The user of a pocket compass lines up a target through this folding sight with a line on the lid's mirror. It swings by about 180 degrees on a 2 mm spring pin between fixed knuckles with two gaps, each 5.3 mm wide and centred 9.95 mm either side of the middle, and at its other end it carries a peep tip, 13.8 mm long from its own 2 mm pin, with a tongue 6 mm wide. Folded back over the compass window it has room from 2.2 mm below the hinge pin's axis to 2.5 above, 28 mm wide at the hinge, but only 0.7 mm below the axis where it crosses the body's rim, 3.3 to 8.2 mm from the pin. The pocket's far wall is 71.9 mm away; a second sight's 10 mm round eye then lies over it, centred 9.4 mm from the hinge pin, its underside 0.9 mm above the axis and its point reaching 15.7 mm. It works outdoors in bright sun, and 1,500 are made a year.

Glare and stiffness point to aluminium: 6061-T6, milled from two sides, the pin holes reamed, then black anodised.

The pins are 55 mm apart. With the tip that makes 68.8 mm, about 3 mm short of the pocket's wall. The blade is 2.7 mm thick, with knuckles of 2 mm radius round the pins. Folded, its lower face is 0.7 mm below the axis and rests on the body's rim. Two ears, 5.1 mm wide, run in the gaps with 0.1 mm a side. From 25 mm at the ears the blade narrows to 12.4 mm, which still leaves 3.1 mm cheeks beside the tip's tongue.

The sighting slot is 5 mm wide and 41.5 mm long, with rails of 3.7 mm beside it at the narrow end. Folded, the blade's upper face would lie 2 mm above the axis, where the other sight's eye needs the space. A nest 11 mm wide and 1.5 mm deep gives the eye 0.4 mm of clearance. It leaves 1.2 mm of metal there, the thinnest place of the blade.

The part in CadQuery (millimetres):

```python
"""Long sight. Drawn opened flat, about its hinge pin."""

import math

import cadquery as cq

PIN_D, KNUCKLE_R, SIDE_PLAY = 2, 2, 0.1
SIGHT_Y, SIGHT_FORK_Y, SIGHT_T, SIGHT_ROOT, SIGHT_WAIST = 12.5, 7.4, 2.7, 9, (36, 6.2)
SLIT_W, SLIT_X, FORK_DEEP = 5, 6.5, 3.3
SIGHT_L = 55
SLIT_END = 48
TIP_TONGUE = 6
NEST = (16.5, 11)
NEST_DEEP = 1.5


def blade(length):
    """Side view of a sight: a blade, flush with one side of the knuckles at its ends."""
    top = SIGHT_T - KNUCKLE_R
    reach = math.sqrt(KNUCKLE_R**2 - top**2)  # from a knuckle's axis to the blade's top face
    return (
        cq.Workplane("XZ")
        .moveTo(0, -KNUCKLE_R)
        .lineTo(length, -KNUCKLE_R)
        .threePointArc((length + KNUCKLE_R, 0), (length - reach, top))
        .lineTo(reach, top)
        .threePointArc((-KNUCKLE_R, 0), (0, -KNUCKLE_R))
        .close()
    )


waist = SIGHT_WAIST[1]
over = 2 * KNUCKLE_R  # the plan and its cutters stand clear of the knuckles

outline = (
    cq.Workplane("XY")
    .moveTo(SIGHT_L + over, 0)
    .lineTo(SIGHT_L + over, waist)
    .lineTo(*SIGHT_WAIST)
    .tangentArcPoint((SIGHT_ROOT, SIGHT_Y), relative=False)
    .lineTo(-over, SIGHT_Y)
    .lineTo(-over, 0)
    .mirrorX()
    .extrude(over, both=True)
)
root_fork = (
    cq.Workplane("XY")
    .box(2 * FORK_DEEP, 2 * SIGHT_FORK_Y, 2 * over)
    .edges("|Z")
    .fillet(1.3)
)
tip_fork = (
    cq.Workplane("XY")
    .box(2 * FORK_DEEP, TIP_TONGUE + 2 * SIDE_PLAY, 2 * over)
    .edges("|Z")
    .fillet(1.3)
    .translate((SIGHT_L, 0, 0))
)
slit = (
    cq.Workplane("XY")
    .center((SLIT_X + SLIT_END) / 2, 0)
    .slot2D(SLIT_END - SLIT_X, SLIT_W)
    .extrude(over, both=True)
)
# nest for the folded short sight
nest = (
    cq.Workplane("XY")
    .workplane(offset=-KNUCKLE_R)
    .slot2D(2 * NEST[0], NEST[1])
    .extrude(NEST_DEEP)
)
pins = (
    cq.Workplane("XZ")
    .pushPoints([(0, 0), (SIGHT_L, 0)])
    .circle(PIN_D / 2)
    .extrude(SIGHT_Y, both=True)
)

sight = (
    blade(SIGHT_L)
    .extrude(SIGHT_Y, both=True)
    .intersect(outline)
    .cut(root_fork)
    .cut(tip_fork)
    .cut(slit)
    .cut(nest)
    .cut(pins)
)

result = sight
```
